The lifting linkages of a wet-floor robot turn on cross pins, nine to a machine, so 9,000 a year. Each pin passes through two folded steel cheeks whose outer faces are nominally 143 mm apart, with 8.2 mm holes. Between them, eight of the nine carry a link on plastic bushes of 8.06 mm bore; the ninth is an end stop.

Allow for cheeks that come out up to about 1 mm further apart, from bending scatter and paint. The pin must stay in place under vibration, and a fitter must be able to take it out for service from one side.

The heaviest load is at the place where a pin serves as an end stop: 1 kN on each side, acting 5 mm inside the middle of the cheek. Dirty water and detergent reach all of them.

A plain 8 mm pin with a clip at each end does the job. With either clip off, it pulls out on the side of the other. Two of the nine lie between the uprights of the drive axle's beam, which stand only 57 mm beyond the pin's ends, so there the axle must be lowered before the pin comes out. It is turned from bright bar, whose drawn surface serves as the bearing surface as it is. Stainless 303 cuts freely and needs no plating, which would wear off under the bushes.

As an end stop the pin bends with 1,000 N × 5 mm. With a section modulus of 50 mm³ that is about 100 MPa, roughly half its yield.

The grooves are 6 mm in diameter and 0.75 mm wide, for standard E-clips. Their inner faces lie 144.4 mm apart, which leaves 1.4 mm of end play over nominal cheeks and still some when they are 1 mm wide. Beyond each groove's inner face 3 mm of pin remain, so the whole is 150.4 mm long. Small chamfers help it into the holes.

The model, in CadQuery:

```python
"""Link pin."""

import cadquery as cq

LINK_Y = 65
CHEEK_Y = 70
PIN_D = 8
EAR_GAP = 13


def turned(profile):
    """Revolves a profile of (diameter, z) about z."""
    return cq.Workplane("XZ").polyline([(d / 2, z) for d, z in profile]).close().revolve(360, (0, 0), (0, 1))


PIN_GRIPS = {"Link pin": 2 * CHEEK_Y + 3 + 1.4, "Lift pin": 2 * LINK_Y + 3 + 1.2, "Ear pin": EAR_GAP + 6 + 0.8}  # width and end play, which covers the scatter of two bends and the coat
PIN_GROOVE, PIN_END = (6, 0.75), 3  # for E-clips DIN 6799 size 6
grip = PIN_GRIPS["Link pin"]

(d, w), half = PIN_GROOVE, grip / 2
end = [(PIN_D, half), (d, half), (d, half + w), (PIN_D, half + w), (PIN_D, half + PIN_END - 0.5), (PIN_D - 1, half + PIN_END), (0, half + PIN_END)]
result = turned([(d, -z) for d, z in end[::-1]] + end)
```
